Please design the clear window over the right nose lamp (as seen from the front) of a toy quadcopter. Measure from the lamp's axis and the front face of its board, in mm.

The lamp is a 3 mm LED, 5.16 long, with a 3.8 mm flange 1 high at its foot and its tip rounded to a radius of 1.4. The window in the nose has its inner edge 2.8 inboard of the axis, its lower edge 3.1 below and its upper edge 3.6 above. The shell's side wall stands 3.7 outboard, and the roof, sloping down outward at 30° and 2.8 above the axis at that wall, trims the upper outer corner. The back of the frame round the window is 2.9 ahead of the board. The nose skin is 6.5 ahead on the axis; it sweeps back 9° outward and leans back 3° upward. The lens must lie flush with it and can't fall out forward. The board is screwed on behind. We need 500,000 a year.

Light has to pass and a nose takes knocks, so I choose clear polycarbonate, injection moulded.

The front fills the window flush with the nose, with 0.05 to 0.1 mm of play at its edges. Behind the frame it spreads into a flange 1.9 mm thick that overlaps the inner and lower edges, and most of the upper one, by 0.9 mm, so it can't go forward. Its back lies 1 mm from the board, right on the lamp's flange, so it can't go back either. It needs no glue or screw.

A 3.2 mm bore takes the lamp and narrows round its tip. It runs straight to 4.2 mm ahead of the board and only then narrows, which clears the tip by 0.05 mm or more. If it narrowed to the same end from 3.7 mm, it would cut about 0.06 mm into the lamp's rounded tip and hold the board 0.15 mm off its seat. About 1.25 mm of plastic remains in front. A shallow ring is sunk in the face round the lamp.

The model, in CadQuery:

```python
"""Right lens, in the quadcopter's coordinates: x outboard, -y forward, z up.
The lamp's axis lies at x = 17.8, z = 34.6, and the front face of its board at y = -63.6."""

import math
import cadquery as cq

WALL = 1.0  # of the shell
SEAM_Z = 29  # foot of the shell's side walls
FLOOR_Z = 16.5  # the solid under the roof reaches 1 below this
SHELL_DRAFT = 3
NOSE_TIP = (0, -73.2)
HEAD = [(22.6, -69.6), (24.4, -52)]
ROOF = [(-76, 25, 35.4, 13, 42.2, 43.4, 0.4), (-60, 26, 36.8, 13.5, 43.8, 45.1, 0.5), (-44, 27, 37.2, 13, 43.6, 45.2, 0.6),
        (-28, 24, 35, 11.5, 42.4, 44, 0.9), (-12, 21, 32, 10.5, 40.8, 42.3, 1.1), (4, 20.5, 31, 10, 39.6, 41, 1.2),
        (20, 21.5, 30.5, 10.5, 38.4, 39.7, 1.2), (36, 23, 30, 11, 37, 38.2, 1.1), (52, 23, 29.5, 11, 33.5, 34.5, 0.6)]
GRILLE_BACK = -66.5
GRILLE_PLAY = 0.1
LAMP_X, LAMP_Z = 17.8, 34.6
LENS_X = 15
LENS_Z0 = 31.5
LENS_Z1 = 38.2
LENS_PLAY = 0.045  # round the lens at the back of the window
LENS_DRAFT = math.degrees(math.atan(0.14 / 9.5))
LAMP_BOARD_Y = -63.6
LED_D = 3
LED_H = 5.16


def roof(inset=0.0):
    """All that lies under the roof: a crown between two creases, and a rounded flank on each side."""
    sections = []
    for y, eave_x, eave_z, crease_x, crease_z, crown, bulge in ROOF:
        ex, ez = eave_x - 0.6 * inset, eave_z - 0.85 * inset
        cx, cz = crease_x - 0.25 * inset, crease_z - 1.04 * inset
        span = math.hypot(ex - cx, cz - ez)
        fx = (ex + cx) / 2 + (cz - ez) / span * bulge
        fz = (ez + cz) / 2 + (ex - cx) / span * bulge
        sections.append(
            cq.Workplane("XZ", origin=(0, y, 0))
            .moveTo(ex, FLOOR_Z - 1)
            .lineTo(ex, ez)
            .threePointArc((fx, fz), (cx, cz))
            .threePointArc((0, crown - 1.04 * inset), (-cx, cz))
            .threePointArc((-fx, fz), (-ex, ez))
            .lineTo(-ex, FLOOR_Z - 1)
            .close()
            .val()
        )
    return cq.Workplane(obj=cq.Solid.makeLoft(sections))


inset = WALL + GRILLE_PLAY
(x0, y0), (x1, y1) = HEAD

# the right half of the shell's head, drafted upward from the seam
head = (
    cq.Workplane("XY", origin=(0, 0, SEAM_Z))
    .polyline([NOSE_TIP, *HEAD, (0, y1)])
    .close()
    .extrude(18, taper=SHELL_DRAFT)
)

# the room between the side walls, open at the nose
reach = ROOF[0][0] + 0.5 - inset
room = (
    cq.Workplane("XY", origin=(0, 0, SEAM_Z))
    .polyline([(0, reach), (x0 + (x1 - x0) * (reach - y0) / (y1 - y0), reach), (x1, y1), (0, y1)])
    .close()
    .offset2D(-inset, "intersection")
    .extrude(18, taper=SHELL_DRAFT)
)

# the lens in its window
x, z0, z1 = LENS_X + LENS_PLAY, LENS_Z0 + LENS_PLAY, LENS_Z1 - LENS_PLAY
lens = (
    cq.Workplane("XZ", origin=(0, GRILLE_BACK, 0))
    .polyline([(x, z0), (30, z0), (30, z1), (x, z1)])
    .close()
    .extrude(GRILLE_BACK + 75, taper=LENS_DRAFT)
    .intersect(head)
    .intersect(room)
    .intersect(roof(inset))
)

# the flange hooks behind the window's inner, lower and upper edges
back = LAMP_BOARD_Y - 1
flange = (
    cq.Workplane("XZ", origin=(0, back, 0))
    .polyline([(LENS_X - 0.9, LENS_Z0 - 0.9), (21, LENS_Z0 - 0.9), (21, 36.6), (18.3, LENS_Z1 + 0.9), (LENS_X - 0.9, LENS_Z1 + 0.9)])
    .close()
    .extrude(back - GRILLE_BACK)
    .edges("|Y")
    .fillet(0.5)
)

# clears the lamp's rounded tip
lamp = (
    cq.Workplane("XY", origin=(LAMP_X, LAMP_BOARD_Y, LAMP_Z))
    .polyline([(0, 0), (LED_D / 2 + 0.1, 0), (LED_D / 2 + 0.1, -4.2), (0.9, -LED_H - 0.05), (0, -LED_H - 0.05)])
    .close()
    .revolve(360, (0, 0), (0, 1))
)

# the ring round the lamp
ring = cq.Solid.makeTorus(1.8, 0.35).moved(
    cq.Location((LAMP_X, -70.1, LAMP_Z), (1, 0, 0), 90 - SHELL_DRAFT) * cq.Location((0, 0, 0), (0, 1, 0), 9)
)

result = lens.union(flange).cut(lamp).cut(cq.Workplane(obj=ring))
```
